- Holds a wheeled foot to a radiator: goes over the hub and is pulled down by two M6 wing nuts.
- Datum: upper face of the foot's plate, on which the hub rests. The plate is 1.5 mm thick and the floor is 57 mm below the datum.
- Hub: 56 to 64 mm in diameter, in a fin gap 10 mm wide.
- Plate slots: 6.6 mm wide, reaching from 21.5 to 39 mm either side of the middle.
- Nuts bear on the plate's underside; their threaded bosses are 5.6 mm high.
- Swivelling casters sweep to within 40.5 mm of the middle, below the plate.
- Tips must stay 5 mm off the floor when tightened.
- Pull: up to 1,670 N in each leg.
- Damp rooms possible; 200,000 needed a year.

One piece of C10C wire does the job. It is cut, chamfered, thread-rolled and bent round a mandrel, then zinc plated. Rolling raises M6 threads on 5.3 mm wire, so no metal is cut away. Stress in the thread is 1,670 / 20.1 = 83 MPa.

Legs 70 mm apart leave 64 mm between the threads and 64.7 mm above them, just enough for the largest hub, and their outsides stay within 39 mm of the middle, clear of the casters.

The bolt is 110 mm long. On a 56 mm hub its tips are 8.3 mm off the floor at first touch, and about 6 mm when the soft bend is drawn right down. The nuts then bear about 49.5 mm above the tips, so the 57 mm threads leave about 7.5 mm in hand. The threads end 15 mm short of the bend and stay straight.

The model, in OpenSCAD:

```openscad
// U-bolt, bend up. z = 0 is at the tips of its legs, not at the plate's upper face.

$fn = 96;

rod_d = 5.3;
leg_pitch = 70;
bolt_length = 110;
bolt_thread = 6;
bolt_chamfer = 0.5;
thread_length = 57;
bend_z = bolt_length - (leg_pitch + rod_d) / 2;

x = leg_pitch / 2;
eps = 0.01;

module rod() {
    for (side = [-1, 1])
        translate([side * x, 0, thread_length - eps])
            cylinder(d = rod_d, h = bend_z - thread_length + 2 * eps);

    translate([0, 0, bend_z])
        rotate([90, 0, 0])
            rotate_extrude(angle = 180, $fn = 256)
                translate([x, 0])
                    circle(d = rod_d, $fn = 96);
}

module leg() {
    r = bolt_thread / 2;
    rotate_extrude()
        polygon([
            [0, 0],
            [r - bolt_chamfer, 0],
            [r, bolt_chamfer],
            [r, thread_length],
            [0, thread_length]
        ]);
}

module bolt() {
    union() {
        rod();
        for (side = [-1, 1])
            translate([side * x, 0, 0])
                leg();
    }
}

bolt();
```
